Rejected blister packs, 70 x 178 x 13 mm and up to 100 g, tip end first through a shelf and must slide out at the back of the cabinet into a bin. Below the shelf is the electrical bay, so nothing may fall into it.

With y back from the cabinet's front and z up from the floor:
- Shelf underside: z 753. Its hole is 100 wide and runs from y 340 to 440.
- Rear cover: y 600 to 601.2, with an opening 106 wide, on the same centre line, from z 516 to 557.
- A flat lid, a separate piece, will be welded over whatever the shelf leaves open.
- The outlet may be no more than about 20 high, to keep hands out.

The slide is welded to the shelf and to the cabinet's right side wall, whose rear flange, y 598.5 to 600, is notched flush with the slide's right-hand wall. Dry indoor use, 100 a year.

From the shelf's hole to the rear opening there is room for a straight slope of 40 degrees. A pack slides on it as long as friction stays below tan 40 = 0.84, which leaves a wide margin on painted steel.

I fold a channel from 1.5 mm steel DC01, 357 mm long and 104 wide. Inside it measures 101, so the 100 mm hole lies within its walls, and it passes the rear opening with 1 mm a side.

The walls follow what closes them. From 8 mm at the top end they rise to 78, along a line that is level once the slide is tilted, so they meet the shelf's underside. From there they fall in a straight line to 21 at the mouth, so a flat lid fits. Above the floor that leaves 19.5 mm for a 13 mm pack.

Above its lowest 8 mm the end is cut upright, and it stands about 7 mm outside the cover. The second 78 mm wall needs a gooseneck punch.

A plain top end would leave a slot 5 mm high and 101 wide between floor and shelf, through which a loose tablet or a scrap of foil could get into the electrical bay. So the floor ends there in a lip, folded up to 8 mm so that it meets the shelf. It stands almost 4 mm in front of the shelf's hole, out of the packs' way. The lip is folded before the walls and stops 0.2 mm short of each; welds along both walls and the shelf close these gaps and the 1.5 mm holes at its lower corners.

CAD program (FreeCAD, mm):

```python
"""Reject slide. Runs downhill along x. Its walls are cut to lie under the shelf, then under their lid; its end is a spout that reaches through the rear cover over the bin.
Drawn untilted: x = 0 is the middle of its length, y = 0 its centre line and z = 0 its floor's underside, whose top end lies at y 330, z 746.9 in the cabinet."""

import math
import FreeCAD as App
import Part
from FreeCAD import Vector

SHELL = 1.5
REJECT_SLOPE = 40
REJECT_LENGTH, REJECT_WIDTH, REJECT_WALL, REJECT_HEEL = 357, 104, 78, 8
LIP_SLIT = 0.2  # parts the top end's lip from the walls and their bends for folding; welded shut afterwards
REJECT_MOUTH = 21  # less the floor, leaves a slot of 19.5; for up to 20, ISO 13857 asks 120 to moving parts, and the ejector that pushes packs off the belt above the shelf is 360 away
BACK = Vector(0, 1, 0)
FRONT = Vector(0, -1, 0)
WEST = Vector(-1, 0, 0)
UP = Vector(0, 0, 1)


def span(size):
    return (-size / 2, size / 2)


def block(x, y, z):
    """A box between two values on each axis."""
    return Part.makeBox(x[1] - x[0], y[1] - y[0], z[1] - z[0], Vector(x[0], y[0], z[0]))


def fold(start, end, out, up, t, height):
    """A square bend and its leg along an edge of the sheet's outer face: it leaves toward out, turns toward up and ends height above that face."""
    start, end, outer = Vector(*start), Vector(*end), 2 * t
    inner = outer - t
    c = math.sqrt(0.5)

    def at(u, v):
        return start + out * u + up * v

    section = Part.Wire([
        Part.Arc(at(0, 0), at(outer * c, outer - outer * c), at(outer, outer)).toShape(),
        Part.LineSegment(at(outer, outer), at(outer, height)).toShape(),
        Part.LineSegment(at(outer, height), at(inner, height)).toShape(),
        Part.LineSegment(at(inner, height), at(inner, outer)).toShape(),
        Part.Arc(at(inner, outer), at(inner * c, outer - inner * c), at(0, t)).toShape(),
        Part.LineSegment(at(0, t), at(0, 0)).toShape(),
    ])
    return Part.Face(section).extrude(end - start)


def channel(length, width, height, t):
    """A channel along x, its web on z = 0 and its legs up."""
    (x0, x1), flat = span(length), width / 2 - 2 * t
    web = block((x0, x1), (-flat, flat), (0, t))
    return web.multiFuse([
        fold((x0, flat, 0), (x1, flat, 0), BACK, UP, t, height),
        fold((x0, -flat, 0), (x1, -flat, 0), FRONT, UP, t, height),
    ]).removeSplitter()


REJECT_GRADE = math.tan(math.radians(REJECT_SLOPE))
WALL_PEAK = Vector((REJECT_WALL - REJECT_HEEL) / REJECT_GRADE - REJECT_LENGTH / 2, 0, REJECT_WALL)
WALL_MOUTH = Vector(REJECT_LENGTH / 2 - (REJECT_MOUTH - REJECT_HEEL) * REJECT_GRADE, 0, REJECT_MOUTH)

half = REJECT_LENGTH / 2
slide = channel(REJECT_LENGTH, REJECT_WIDTH, REJECT_WALL, SHELL)
outline = [(-half, 0), (half, 0), (half, REJECT_HEEL), (WALL_MOUTH.x, WALL_MOUTH.z), (WALL_PEAK.x, WALL_PEAK.z), (-half, REJECT_HEEL), (-half, 0)]
profile = Part.Face(Part.makePolygon([Vector(x, -REJECT_WIDTH, z) for x, z in outline]))
slide = slide.common(profile.extrude(Vector(0, 2 * REJECT_WIDTH, 0)))

# A lip closes the top end between floor and shelf; above its bend it widens to fill the room between the walls
bend, flat = 2 * SHELL - half, REJECT_WIDTH / 2 - 2 * SHELL
slide = slide.cut(block((-half, bend), (-flat, flat), (0, SHELL)))
slide = slide.multiFuse([
    fold((bend, LIP_SLIT - flat, 0), (bend, flat - LIP_SLIT, 0), WEST, UP, SHELL, REJECT_HEEL),
    block((-half, SHELL - half), span(REJECT_WIDTH - 2 * SHELL - 2 * LIP_SLIT), (2 * SHELL, REJECT_HEEL)),
]).removeSplitter()

result = slide
Part.show(result)
```
